Two leads, 6.5 and 6 mm thick, enter a motor's round housing through this part, which also covers the opening that they pass. It sits on a milled flat 56 mm wide and 20 mm high, directly under the mounting flange; taking the flat's centre as datum, the opening is 38 mm wide and runs from 7.5 mm below the centre up to the flange, and four M3 threads, 8 mm deep, stand 46 mm apart across and 11 mm apart in height. Each lead has a bought M12 x 1.5 gland with 8 mm of thread and a nut 15 mm across flats, and the part may reach 40 mm out from the flat. It must be earthed through its seat and keep out a 1 mm wire; 300 a year.

The cores need room to turn from the leads into the motor, so the block is a hollow box, 54 x 19.4 mm and 23 mm deep. The height leaves 0.3 mm under the flange: it slides in freely, and a 1 mm wire stays out.

The pocket is 38 x 15 mm and 15 mm deep. It matches the opening's width, and its lower side is level with the opening's floor, so the wires meet no step there. Its upper side lies 2.5 mm below the flange, so the edge of the upper wall hangs into the opening just over the wires, and a sharp one could cut their insulation. The pocket's mouth therefore has a 0.5 mm chamfer. It runs all round, because the screws' play of 0.2 mm can set the other edges proud too, and it leaves the seat 1.7 mm wide below the opening. The remaining 8 mm of front wall is exactly the glands' thread length.

The glands sit 24 mm apart. Their nuts measure 16.6 mm over the corners, which leaves about 7 mm between them for a spanner. Four clearance holes run the full depth, outside the pocket, for M3 x 30 screws with 7 mm in the thread.

It is milled from 6061-T6 bar in two set-ups. The metal stays bare, so the block and its glands are earthed to the housing.

The part in FreeCAD (millimetres):

```python
"""Gland block. Covers the housing's notch and takes both glands; z runs out from its seat on the housing"""

import FreeCAD as App
import Part
from FreeCAD import Vector

CLEARANCE = {2.5: 2.9, 3: 3.4, 4: 4.5, 5: 5.5}
EDGE = 0.3  # chamfer on holes and small edges
GLAND_PITCH = 24
FLAT_H = 20
BLOCK_W, BLOCK_H, BLOCK_L, BLOCK_R = 54, FLAT_H - 0.6, 23, 2
BLOCK_POCKET_W, BLOCK_POCKET_H, BLOCK_POCKET_L, BLOCK_POCKET_R = 38, 15, 15, 3.5
BLOCK_POCKET_EDGE = 0.5  # chamfer on the pocket's mouth, which the wires pass
BLOCK_SCREW_X = 46
BLOCK_SCREW_Z = 11

DOWN = Vector(0, 0, -1)


def rounded_box(w, h, l, r):
    """Box centred on the z axis, standing on z = 0, with rounded upright edges."""
    box = Part.makeBox(w, h, l, Vector(-w / 2, -h / 2, 0))
    return box.makeFillet(r, [e for e in box.Edges if e.BoundBox.ZLength > l / 2])


def holes_on(z, points):
    """Hole places on a level face, given as seen from above."""
    return [Vector(x, y, z) for x, y in points]


def tapped(shape, places, size, thread):
    """Threaded holes at the given places, with a chamfered mouth."""
    for p in places:
        shape = shape.cut(Part.makeCylinder(size / 2, thread, p, DOWN))
        shape = shape.cut(Part.makeCone(size / 2 + EDGE, size / 2, EDGE, p, DOWN))
    return shape


BLOCK_HOLES = [(x * BLOCK_SCREW_X / 2, z * BLOCK_SCREW_Z / 2) for x, z in ((1, 1), (-1, 1), (-1, -1), (1, -1))]
GLAND_HOLES = [(-GLAND_PITCH / 2, 0), (GLAND_PITCH / 2, 0)]

block = rounded_box(BLOCK_W, BLOCK_H, BLOCK_L, BLOCK_R)
block = block.makeChamfer(EDGE, [e for e in block.Edges if e.CenterOfMass.z > BLOCK_L - 0.01])
block = block.cut(rounded_box(BLOCK_POCKET_W, BLOCK_POCKET_H, BLOCK_POCKET_L, BLOCK_POCKET_R))

# the upper wall hangs into the housing's notch, so its edge must not cut the wires
mouth = [
    e
    for e in block.Edges
    if e.CenterOfMass.z < 0.01
    and abs(e.CenterOfMass.x) < BLOCK_POCKET_W / 2 + 0.01
    and abs(e.CenterOfMass.y) < BLOCK_POCKET_H / 2 + 0.01
]
block = block.makeChamfer(BLOCK_POCKET_EDGE, mouth)

# M12 x 1.5 gland thread, EN 60423
block = tapped(block, holes_on(BLOCK_L, GLAND_HOLES), 12, BLOCK_L - BLOCK_POCKET_L)

for p in holes_on(BLOCK_L + 1, BLOCK_HOLES):
    block = block.cut(Part.makeCylinder(CLEARANCE[3] / 2, BLOCK_L + 2, p, DOWN))

result = block.removeSplitter()
Part.show(result)
```
